Design the arm that carries the front left motor of a small quadcopter and folds back beside its body. The datum is the pivot axis at the arm's underside. The pivot is a fixed post, 7.6 mm across up to 1.6 mm and 5.2 mm up to 6.8 mm, where a fixed rib lies above. The motor's axis is 78 mm out; its base takes four M1.6 screws on an 11 mm circle and its 16.4 mm bell turns from 2.6 mm above that base. A hard landing lifts the motor with 5 N. Three 0.8 mm leads with a 4.2 mm wide plug run from motor to pivot and leave upward; a separate plate closes the underside, held by a 1.4 mm tapping screw 25 mm out and by two of the motor's screws. A nose with 50° flanks, on a spring whose face lies 5.9 mm from the pivot, must catch at 149° and 262° clockwise from the beam. The floor is 25 mm below, and the arm stands on it near the motor. We need 200,000 a year.

The landing load sets the beam. At the neck, 69 mm from the motor, it gives 345 N·mm. I make the beam 10 mm wide and the neck 5.2 mm high, and keep the lead channel there to 4.6 mm wide. That leaves about 13 MPa. Further out the channel widens and the beam rises to a 6.8 mm ridge; the stress peaks there at about 15 MPa, well under half of what ABS takes.

The 11.6 mm hub has a stepped bore with 0.1 mm of play a side. Its wide lower part leaves a ring round the slim post, where the leads pass before they rise through a slot in the top. Two notches, 0.7 mm deep, meet the sprung nose.

The motor sits on a 1.1 mm floor in a 19.4 mm pod, whose rim shields the lower edge of the bell. A leg of T section runs down from the pod, tapering to the foot. Injection moulding gives all this in one piece, with the channel open below.

The part in FreeCAD (millimetres):

```python
"""Front left arm."""

import math

import FreeCAD as App
import Part
from FreeCAD import Vector

WALL = 1.1
THIN = 1.0  # inner mouldings and covers
DRAFT = 0.75
PLAY = 0.1  # a side, between mouldings that run or nest
TOUCH = 0.05  # at stops and round trapped parts
SMALL_BOSS_D = 3.2
SMALL_PILOT_D = 1.1
SMALL_WELL_DEEP = 1.2
FRONT_ARM_Z = 25
FRONT_REACH = 78
ARM_ANGLE = 31
FOLD = 113
HUB_D = 11.6
LEAD_IN = 0.3
JOURNAL_D = 7.6
POST_D = 5.2
POST_H = 6.8
HUB_TOP = POST_H - PLAY - TOUCH
HUB_GAP = [(0, 2.9), (2.4, 2.9), (5.2, 1.6), (8.6, 1.6)]  # (along, half width): lets the leads in, to pass round the post
HUB_SLOT, HUB_SLOT_Z = [(1, 1.8), (3.9, 1.8), (4.5, 0.9)], 2.6  # (out, half width): lets them up, beside the post
NOTCH_DEEP, NOTCH_FLANK = 0.7, 50
ARM_W, ARM_OFFSET, NECK_H = 10, 0.6, 5.2  # the beam runs beside its pivot, so that it folds along the body
ARM_SECTION = [(-5, 0), (5, 0), (4.9, 4.6), (1.9, 6.8), (-4, 5.7), (-4.9, 4.6)]
CHANNEL_SECTION = [(-3.9, 0), (3.9, 0), (3.8, 4), (1.7, 5.6), (-3.8, 4.5)]
NECK_CHANNEL = [(7.4, 2.3), (14, 2.3), (20.6, 3.8)]  # (along, half width): it narrows where the bending is greatest
RAMP = ((14.5, 5), (18.2, -5), (19.5, 1.9))  # (along, across) of the ramp's two feet and of its tip
FRONT_ROOT_BLEND = [(0.8, -5.4, 0), (2.9, -6.1, 0.8), (5.4, -4.45, 2.6), (10.5, -4.2, 0), (10.5, -2, 0), (0.8, -2, 0)]  # web between the hub and the inner side: it bulges out past the hub
POD_D, POD_H, POD_BORE, POD_RIM = 19.4, 8.6, 17, 0.4
POD_FLOOR = (2.8, 3.9)
COLLAR_D = 27  # foot of the cone that blends the beam into the pod
SHAFT_CLEAR_D, LEAD_SLOT_FROM, LEAD_SLOT_W, LEAD_SLOT_H = 4.4, 5.5, 4.6, 5.4  # the slot passes the motor's plug
LEG_ANGLE, LEG_W, LEG_OUT, LEG_KNEE, LEG_TOP = 27, 9.4, 12.7, 2, 7.6
LEG_ROOT = [(8.8, 1.8), (10.4, 1.8), (10.4, 4.6), (12.4, 4.6)]  # half of its T section
LEG_FOOT = [(9.8, 0.8), (10.8, 0.8), (10.8, 2.2), (12.1, 2.2)]
COVER_SCREW = (25, 0)
COVER_PILOT_TOP = 5.6
MOTOR_PCD = 11
MOTOR_SCREW_CLEAR = 1.8


def lean(height, draft=DRAFT):
    return abs(height) * math.tan(math.radians(draft))


def polar(length, angle, across=0):
    """The point that far along the angle, and across to its left."""
    a = math.radians(angle)
    return (length * math.cos(a) - across * math.sin(a), length * math.sin(a) + across * math.cos(a))


def along_x(half):
    """A whole outline from its half on the +y side."""
    return [*half, *[(x, -y) for x, y in half[::-1]]]


def corners(x1, x2, y1, y2):
    return [(x1, y1), (x2, y1), (x2, y2), (x1, y2)]


def outline(points, z=0, inset=0):
    """The wire through the corners, at height z, drawn in by inset, each corner blended."""
    spots, count = [Vector(p[0], p[1], z) for p in points], len(points)
    turn = math.copysign(1, sum(spots[k - 1].cross(spots[k]).z for k in range(count)))
    runs = [spots[k] - spots[k - 1] for k in range(count)]
    inward = [Vector(0, 0, turn).cross(run) / run.Length for run in runs]
    spots = [p + (a + b) * (inset / (1 + a.dot(b))) for p, a, b in zip(spots, inward, inward[1:] + inward[:1])]
    blends = [p[2] if len(p) > 2 else 0 for p in points]
    sides = []
    for k in range(count):
        run = spots[k] - spots[k - 1]
        step = run * (min(1, 0.9 * run.Length / (blends[k - 1] + blends[k] or 1)) / run.Length)
        sides.append((spots[k - 1] + step * blends[k - 1], spots[k] - step * blends[k]))
    edges = []
    for k, (start, end) in enumerate(sides):
        edges.append(Part.LineSegment(start, end).toShape())
        if blends[k]:
            curve = Part.BezierCurve()
            curve.setPoles([end, spots[k], sides[(k + 1) % count][0]])
            edges.append(curve.toShape())
    return Part.Wire(edges)


def loft(wires):
    return Part.makeLoft(wires, True, True)


def prism(points, root, tip, draft=DRAFT):
    """A drafted rib or pocket: it has this outline at its tip and grows toward its root."""
    return loft([outline(points, tip), outline(points, root, -lean(root - tip, draft))])


def slab(section, start, end):
    """A section of the beam, moved beside the pivot and run along x."""
    points = [Vector(start, ARM_OFFSET + y, z) for y, z in section]
    return Part.Face(Part.makePolygon(points + points[:1])).extrude(Vector(end - start, 0, 0))


def post(place, d, root, tip, draft=DRAFT):
    """A round boss or hole, d across at the tip and growing toward the root."""
    way = Vector(0, 0, math.copysign(1, tip - root))
    return Part.makeCone(d / 2 + lean(root - tip, draft), d / 2, abs(tip - root), Vector(*place, root), way)


def pin(place, d, start, end):
    way = Vector(0, 0, math.copysign(1, end - start))
    return Part.makeCylinder(d / 2, abs(end - start), Vector(*place, start), way)


def countersink(place, d, face, way):
    """Lead-in at the mouth of a hole that runs that way (1 or -1) from the face."""
    return post(place, d - 2 * LEAD_IN, face, face + way * 2 * LEAD_IN, 45)


def vee(deep):
    """Half the width of a detent notch or nose of that depth."""
    return deep / math.tan(math.radians(NOTCH_FLANK))


def knee(out, half):
    return [(POD_D / 4, -half), (out - 0.8, -half, 0.8), (out + 0.3, 0, 3), (out - 0.8, half, 0.8), (POD_D / 4, half)]


CENTRE = (0, 0)
NOTCH_ANGLES = (180 - ARM_ANGLE, 180 - ARM_ANGLE + FOLD)  # where the leaf's nose meets a hub, open and folded
HUB_SLOT_ANGLE = sum(NOTCH_ANGLES) / 2

# The pivot is the origin, the beam runs along x
reach = FRONT_REACH
pod = (reach, ARM_OFFSET)

# Beam with a ridge, which a slanted ramp takes down to the flat neck
beam = slab(ARM_SECTION, 0, reach)
feet = [Vector(x, ARM_OFFSET + y, NECK_H) for x, y in RAMP[:2]]
tip = Vector(RAMP[2][0], ARM_OFFSET + RAMP[2][1], max(z for _, z in ARM_SECTION))
along, up = (feet[1] - feet[0]) * 0.3, (tip - feet[0]) * 1.5
ends = [feet[0] - along * 3, feet[1] + along]
ramp = loft([
    outline([(-1, ends[0].y), *[(p.x + k * up.x, p.y + k * up.y) for p in ends], (-1, ends[1].y)], NECK_H + k * up.z)
    for k in (0, 1)
])
beam = beam.cut(ramp)

# Cone from the ridge up to the pod's rim
collar = Part.makeCone(COLLAR_D / 2 + 1, POD_D / 2 - 2 * POD_RIM, POD_H - NECK_H + 1 - POD_RIM / 2, Vector(*pod, NECK_H - 1))
collar = collar.common(prism(corners(0, reach, ARM_OFFSET - ARM_W / 2 + 0.3, ARM_OFFSET + ARM_W / 2 - 0.3), 0, POD_H))
beam = beam.fuse(collar).removeSplitter()

# Hub, blended into the beam's inner side
part = post(CENTRE, HUB_D - 2 * lean(NECK_H), 0, NECK_H)
part = part.fuse(beam)
part = part.fuse(prism(FRONT_ROOT_BLEND, 0, NECK_H))
part = part.fuse(pin(CENTRE, JOURNAL_D, HUB_TOP, NECK_H))

# Pod
rim_r = POD_D / 2 - lean(POD_H)
pod_wall = Part.makeCone(POD_D / 2, rim_r, POD_H - POD_RIM, Vector(*pod, 0))
pod_rim = Part.makeCone(rim_r, rim_r - POD_RIM, POD_RIM, Vector(*pod, POD_H - POD_RIM))
part = part.fuse(pod_wall.fuse(pod_rim))

# Leg
toward = App.Placement(Vector(*pod, 0), App.Rotation(Vector(0, 0, 1), LEG_ANGLE))
leg_knee = loft([
    outline(knee(out, half), z)
    for z, out, half in (
        (0, LEG_OUT + 0.6, LEG_W / 2),
        (LEG_KNEE, LEG_OUT + 0.5, LEG_W / 2 - 0.05),
        (LEG_TOP, POD_D / 2 - 0.6, LEG_W / 2 - 0.6),
    )
])
leg = loft([outline(along_x(half), z) for z, half in ((0, LEG_ROOT), (-FRONT_ARM_Z, LEG_FOOT))])
leg_knee.Placement = toward
leg.Placement = toward
part = part.fuse(leg_knee).fuse(leg).removeSplitter()

# Channel and wire way
channel = prism([(x, ARM_OFFSET + y) for x, y in along_x(NECK_CHANNEL)], 0, NECK_H - WALL)
channel = channel.fuse(slab(CHANNEL_SECTION, NECK_CHANNEL[-1][0], reach)).removeSplitter()
channel = channel.cut(post(pod, POD_D - 2 * lean(POD_H), POD_H, POD_FLOOR[0]))
spot = (COVER_SCREW[0], ARM_OFFSET + COVER_SCREW[1])
channel = channel.cut(post(spot, SMALL_BOSS_D, POD_H, SMALL_WELL_DEEP + THIN))
channel = channel.cut(prism(corners(spot[0] - THIN, spot[0] + THIN, spot[1], ARM_W), POD_H, SMALL_WELL_DEEP + THIN + PLAY))
part = part.cut(channel)
part = part.cut(pin(spot, SMALL_PILOT_D, 0, COVER_PILOT_TOP))
part = part.cut(post(CENTRE, JOURNAL_D + 2 * PLAY - lean(NECK_H), 0, NECK_H - WALL, 0.6))
part = part.cut(countersink(CENTRE, JOURNAL_D + 2 * PLAY, 0, 1))
part = part.cut(prism(along_x(HUB_GAP), 0, NECK_H - WALL))
part = part.cut(pin(CENTRE, POST_D + 2 * PLAY, POD_H, 0))

# Takes the leads up through the hub, midway between its notches; with the bore it passes their plug
part = part.cut(prism([polar(out, HUB_SLOT_ANGLE, across) for out, across in along_x(HUB_SLOT)], POD_H, HUB_SLOT_Z))

# Motor seat
part = part.cut(post(pod, POD_BORE, POD_H + 1, POD_FLOOR[1]))
part = part.cut(pin(pod, POD_BORE + 2 * PLAY, POD_FLOOR[0], 0))

# Takes the motor's leads through the pod's floor and wall
lead_slot = corners(reach - POD_D / 2 - 1, reach - LEAD_SLOT_FROM, ARM_OFFSET - LEAD_SLOT_W / 2, ARM_OFFSET + LEAD_SLOT_W / 2)
part = part.cut(prism(lead_slot, 0, LEAD_SLOT_H))
part = part.cut(pin(pod, SHAFT_CLEAR_D, 0, POD_H))
for angle in (45, 135, 225, 315):
    x, y = polar(MOTOR_PCD / 2, angle)
    part = part.cut(pin((reach + x, ARM_OFFSET + y), MOTOR_SCREW_CLEAR, 0, POD_H))

# Detent notches
for angle in NOTCH_ANGLES:
    notch = [polar(HUB_D / 2 - NOTCH_DEEP, angle), *[polar(HUB_D / 2 + 0.5, angle, way * vee(NOTCH_DEEP + 0.5)) for way in (-1, 1)]]
    part = part.cut(prism(notch, NECK_H + 0.1, -0.1, 0.6))

result = part.removeSplitter().mirror(Vector(0, 0, 0), Vector(0, 1, 0))
Part.show(result)
```
